Two rolled sheet shells, 2 mm thick with an inner radius of 172 mm, form a guard round a robot's base and meet at the front with a gap of 1.2 mm. We need 200 a year of the piece that joins them from inside. Each shell has Ø5.5 mm holes 4.4° from the middle of the gap, 100 and 170 mm above the floor, for M5 screws 6 mm long put in from outside. A moving cable guard sweeps past out to radius 164 mm, so neither the piece nor a screw tip may come inside radius 166 mm; plastic linings begin 9° to either side of the gap, and the shells stand from 21 to 225 mm high.

The screws can only be reached from outside, so this piece must carry the threads. Steel S235, 4 mm thick, takes four M5 threads directly. The screw tips end about 0.5 mm short of its inner face, so nothing scratches the cable guard.

Rolling such a narrow strip to the drum's radius isn't needed. One bend of 8.8° gives two flat wings, and each touches its shell at both ends of a 25 mm chord. At the screw the gap behind the shell is under 0.5 mm. The inner face stays at radius 167.5 mm, which is 3.5 mm clear of the moving guard.

The strap stands from 62 to 208 mm, so it backs the joint well beyond both rows of screws. It is laser cut, bent once on the brake, then tapped in a jig.

The part in build123d (millimetres):

```python
"""Drum strap."""

import math
from collections import namedtuple
from functools import cache
from build123d import *

Metric = namedtuple("Metric", "pitch clear sink head height key")
M = {3: Metric(0.5, 3.4, 6.2, 5.5, 3, 2.5), 4: Metric(0.7, 4.5, 8, 7, 4, 3), 5: Metric(0.8, 5.5, 9.5, 8.5, 5, 4),
     6: Metric(1, 6.6, 11, 10, 6, 5), 8: Metric(1.25, 9, 15, 13, 8, 6), 10: Metric(1.5, 11, 18, 16, 10, 8),
     12: Metric(1.75, 13.5, 20, 18, 12, 10), 16: Metric(2, 18, 30, 24, 16, 14)}
X = Vector(1, 0, 0)
Y = Vector(0, 1, 0)


def sin(angle):
    return math.sin(math.radians(angle))


def cos(angle):
    return math.cos(math.radians(angle))


def aim(origin, z, x=None, spin=0):
    """A place whose z points along z."""
    return Location(Plane(origin, x_dir=x or (Y if abs(z.X) > 0.99 else X), z_dir=z)) * Rot(0, 0, spin)


def lift(place, z):
    return place * Pos(0, 0, z)


def outline(*points):
    """A face from corners (u, v) or (u, v, radius)."""
    flat, path = [Vector(p[0], p[1]) for p in points], []
    for k, p in enumerate(points):
        if len(p) < 3 or not p[2]:
            path.append([flat[k]])
            continue
        a, b = (flat[k - 1] - flat[k]).normalized(), (flat[(k + 1) % len(flat)] - flat[k]).normalized()
        half = math.acos(a.dot(b)) / 2
        run = p[2] / math.tan(half)
        path.append([flat[k] + a * run, flat[k] + (a + b).normalized() * (p[2] / math.sin(half) - p[2]), flat[k] + b * run])
    edges = []
    for here, then in zip(path, path[1:] + path[:1]):
        if len(here) == 3:
            edges.append(Edge.make_three_point_arc(*here))
        if (then[0] - here[-1]).length > 1e-6:
            edges.append(Edge.make_line(here[-1], then[0]))
    face = Face(Wire(edges))
    return face if face.normal_at().Z > 0 else -face


def oblong(u0, u1, v0, v1, radius=0):
    return outline((u0, v0, radius), (u1, v0, radius), (u1, v1, radius), (u0, v1, radius))


def chamfered(profile):
    """A profile of (r, z) or (r, z, chamfer), with its chamfers drawn out."""
    points = []
    for k, p in enumerate(profile):
        for q in (profile[k - 1], profile[(k + 1) % len(profile)]) if len(p) > 2 and p[2] else ():
            part = p[2] / math.dist(p[:2], q[:2])
            points.append((p[0] + (q[0] - p[0]) * part, p[1] + (q[1] - p[1]) * part))
        if len(p) < 3 or not p[2]:
            points.append(tuple(p[:2]))
    return points


def section(profile):
    """Half the section of a round piece, ready to revolve about z."""
    return Plane.XZ * outline(*chamfered(profile))


def spun(profile):
    return Solid.revolve(section(profile), 360, Axis.Z)


Flat = namedtuple("Flat", "name place length width over")
Seat = namedtuple("Seat", "name place d depth cast over lead", defaults=(0, 0, 0))  # with a lead-in it is a fit, H7
Spigot = namedtuple("Spigot", "name place d depth over")
Drill = namedtuple("Drill", "name places d depth over end", defaults=(0, "through"))  # end: through, flat, point (140 degrees), steep (118), reamed
Tap = namedtuple("Tap", "name places d depth through pitch", defaults=(False, 0))
Dimple = namedtuple("Dimple", "name places d pilot depth")  # a 90 degree countersink on a pilot hole
Channel = namedtuple("Channel", "name place circle width depth")  # for an O-ring in a face
Slot = namedtuple("Slot", "name place length width depth")  # along the place's x


def pitch_of(tap):
    return tap.pitch or M[tap.d].pitch


def slot_outline(slot):
    with BuildSketch() as plan:
        SlotOverall(slot.length, slot.width)
    return plan.face()


def machined(features):
    """The metal that these features take away."""
    for f in features:
        if isinstance(f, Flat):
            cuts = [f.place * Solid.extrude(oblong(-f.length / 2, f.length / 2, -f.width / 2, f.width / 2), (0, 0, f.over + 3))]
        elif isinstance(f, Spigot):
            cuts = [f.place * spun([(f.d / 2, -f.depth), (f.d / 2 + 20, -f.depth), (f.d / 2 + 20, f.over), (f.d / 2, f.over)])]
        elif isinstance(f, Channel):
            cuts = [f.place * Solid.revolve(Plane.XZ * oblong((f.circle - f.width) / 2, (f.circle + f.width) / 2, -f.depth, 0.5), 360, Axis.Z)]
        elif isinstance(f, Slot):
            cuts = [lift(f.place, -f.depth) * Solid.extrude(slot_outline(f), (0, 0, f.depth + 0.5))]
        elif isinstance(f, Dimple):
            r, pilot = f.d / 2, f.pilot / 2
            cuts = [place * spun([(0, -f.depth - 0.6 * pilot), (pilot, -f.depth), (pilot, pilot - r), (r + 0.5, 0.5), (0, 0.5)]) for place in f.places]
        elif isinstance(f, Seat):
            r, inner, top = f.d / 2, (f.cast / 2 - 3) * (f.cast > 200), f.over + 0.5
            mouth = [(r, -f.lead), (r + f.lead, 0), (r + f.lead, top)] if f.lead else [(r, top)]
            cuts = [f.place * spun([(inner, -f.depth), (r, -f.depth), *mouth, (inner, top)])]
        else:
            r = f.d / 2
            if isinstance(f, Tap) and not f.through:
                core, floor = r - pitch_of(f) / 2, -f.depth - 3 * pitch_of(f)
                end = [(0, floor - 0.36 * core), (core, floor), (core, -f.depth), (r, -f.depth)]
            elif isinstance(f, Drill) and f.end == "reamed":
                end = [(0, -f.depth - 1 - 0.36 * r), (r - 0.1, -f.depth - 1), (r - 0.1, -f.depth), (r, -f.depth)]
            elif isinstance(f, Drill) and f.end != "through":
                end = [(0, -f.depth - r * {"flat": 0, "point": 0.36, "steep": 0.6}[f.end]), (r, -f.depth)]
            else:
                end = [(0, -f.depth - 0.5), (r, -f.depth - 0.5)]
            top = getattr(f, "over", 0) + 0.5
            tool = spun([*end, (r, top), (0, top)])
            cuts = [place * tool for place in f.places]
        yield cuts


def machine(features):
    for cuts in machined(features):
        add(cuts, mode=Mode.SUBTRACT)


DRUM_R = 172
DRUM_START, DRUM_END, DRUM_EDGE = 0.2, 143.2, 4.2
DRUM_EDGES = (DRUM_START + DRUM_EDGE, DRUM_END - DRUM_EDGE)
DRUM_EDGE_Z = (100, 170)


def radial(r, holes, frames=(Location(),)):
    """Places that look away from the z axis, from (angle, z)."""
    return [frame * Rot(0, 0, a) * aim((r, 0, z), X) for frame in frames for a, z in holes]


BOX_SHEET = 4
BOX_BEND = 4
BOX_FOLD = BOX_SHEET + BOX_BEND
STRIP_Z = (62, 208)
STRIP_CHORD = 25
STRIP_R = math.sqrt(DRUM_R ** 2 - (STRIP_CHORD / 2) ** 2)
STRAP_ANGLE = 2 * DRUM_EDGES[0]
STRAP_SETBACK = BOX_FOLD * math.tan(math.radians(STRAP_ANGLE / 2))
STRAP_WING = STRIP_R * math.tan(math.radians(DRUM_EDGES[0])) + STRIP_CHORD / 2 - STRAP_SETBACK
STRAP_BEND = Rot(0, 0, -DRUM_EDGES[0]) * Pos(STRIP_R, STRAP_WING - STRIP_CHORD / 2, STRIP_Z[0]) * Rot(0, 0, 90)
STRAP_TAPS = [Tap("Drum screws", radial(STRIP_R, [(s * DRUM_EDGES[0], z) for s in (1, -1) for z in DRUM_EDGE_Z]), 5, BOX_SHEET, True)]


def fold(sheet, radius, angle, leg):
    """Section of a bend and its leg: it leaves the origin along x and turns toward y, where its inner face lies."""
    def at(r, a, run=0):
        return r * sin(a) + run * cos(a), sheet + radius - r * cos(a) + run * sin(a)
    big = radius + sheet
    with BuildSketch() as bend:
        with BuildLine():
            ThreePointArc(at(big, 0), at(big, angle / 2), at(big, angle))
            Polyline(at(big, angle), at(big, angle, leg), at(radius, angle, leg), at(radius, angle))
            ThreePointArc(at(radius, angle), at(radius, angle / 2), at(radius, 0))
            Line(at(radius, 0), at(big, 0))
        make_face()
    return bend.face()


def bent_strip(place, leg, angle, wing, taps):
    with BuildPart() as strip:
        with BuildSketch(Plane(place)):
            add([oblong(-leg, 0, 0, BOX_SHEET), fold(BOX_SHEET, BOX_BEND, angle, wing)])
        extrude(amount=STRIP_Z[1] - STRIP_Z[0])
        machine(taps)
    return strip.part


@cache
def make_drum_strap():
    return bent_strip(STRAP_BEND, STRAP_WING, STRAP_ANGLE, STRAP_WING, STRAP_TAPS)


result = make_drum_strap()
```
